A plate holder on a lab robot has rigid guides on all sides, with some play. Design a spring that pushes the plate back against its rear guides, yet lets a user drop it in from above with one hand.

Datum: the holder's flat top, and the plate's front face when the plate is fully back.

- The plate's skirt is 2.4 mm high and can stand up to 0.6 mm forward of the datum.
- The holder's top extends 14 mm in front of that face.
- Two pilot holes for 2.2 mm tapping screws lie 7.1 mm in front of the face, 14.5 and 21.5 mm to the left of a front guide.
- Keep clear of that guide, and below the other guides' 22 mm height.
- A full plate weighs up to 0.3 kg.

It is wiped with 70% ethanol. Five per robot, 1,500 a year.

Friction under a 0.3 kg plate is about 1 N, so a few newtons are enough, and more would make loading awkward.

I fold a leaf 6 mm wide from 0.5 mm spring strip, stainless 301. It rises at the front of the holder, turns over about 16 mm up and slopes down to the plate. The slope is the lead-in: the plate's edge pushes the leaf aside on the way down. Unloaded, the tip ends about 2 mm above the holder.

Unloaded, the tip stands 0.9 mm inside the plate's place. The folded leaf gives about 0.18 mm per newton, so it pushes with about 5 N. The stress at the upper bend is 4.9 x 13.3 / 0.25 = 261 MPa, low for spring strip. Bends have a 2 mm inner radius.

The tip hangs from a bend that is about as far in front of it as above it, so it sinks about as far as it is pushed aside. Its height leaves room for this. With the plate fully back it stands about 1.1 mm above the holder. With the plate 0.6 mm forward it sinks 1.5 mm and still has about 0.5 mm left. In both places it meets the skirt below its top. A tip 1 mm lower would have only about 0.15 mm left with the plate fully back. With the plate forward it would land on the holder, and the leaf would become about three times as stiff.

A side tab with two 2.5 mm holes takes the screws beside the leaf, so the leaf can flex freely. The strip is cut and formed on a multi-slide.

CAD program (build123d, mm):

```python
"""Front clip. A leaf that pushes the plate against the back guides.

z = 0 is the holder's top and x = 0 the leaf's middle. y = 0 is the middle of the holder,
so the front face of a plate that is fully back lies at y = -42.43.
"""

from build123d import *

ON = (Align.CENTER, Align.CENTER, Align.MIN)
CUT = Mode.SUBTRACT
SKIN = 1.5
NEST_Y = 43.05
PLATE_W = 85.48
CLIP_T = 0.5
CLIP_W = 6
CLIP_Y = -49.5
CLIP_HOLES = (8, 15)
CLEARANCE = {2: 2.4, 2.2: 2.5, 2.5: 2.9, 2.9: 3.3, 3: 3.4, 4: 4.5, 5: 5.5}


def block(x0, x1, y0, y1, z0, z1, mode=Mode.ADD):
    with Locations(((x0 + x1) / 2, (y0 + y1) / 2, (z0 + z1) / 2)):
        Box(abs(x1 - x0), abs(y1 - y0), abs(z1 - z0), mode=mode)


def rod(d, z0, z1, points=((0, 0),), mode=Mode.ADD):
    with Locations(*[(x, y, z0) for x, y in points]):
        Cylinder(d / 2, z1 - z0, align=ON, mode=mode)


def folded(plane, points, start, end, t=SKIN, radius=None):
    """Sheet bent along points, its middle line on plane, from start to end along the plane's normal."""
    with BuildPart() as sheet:
        with BuildSketch(plane.offset(start)):
            with BuildLine():
                FilletPolyline(*points, radius=(radius or t) + t / 2)
            trace(line_width=t)
        extrude(amount=end - start, dir=plane.z_dir)
    return sheet.part


z, tip = CLIP_T / 2, NEST_Y - PLATE_W + 0.7
with BuildPart() as clip:
    add(folded(Plane.YZ, [(CLIP_Y + 3, z), (CLIP_Y - 6, z), (CLIP_Y - 6, 20), (tip, 2.2)], -CLIP_W / 2, CLIP_W / 2, CLIP_T, 4 * CLIP_T))  # the tip sinks about as far as it is pushed aside
    block(0, -CLIP_HOLES[1] - 3, CLIP_Y - 3, CLIP_Y + 3, 0, CLIP_T)
    rod(CLEARANCE[2.2], 0, CLIP_T, [(-x, CLIP_Y) for x in CLIP_HOLES], CUT)

result = clip.part
```
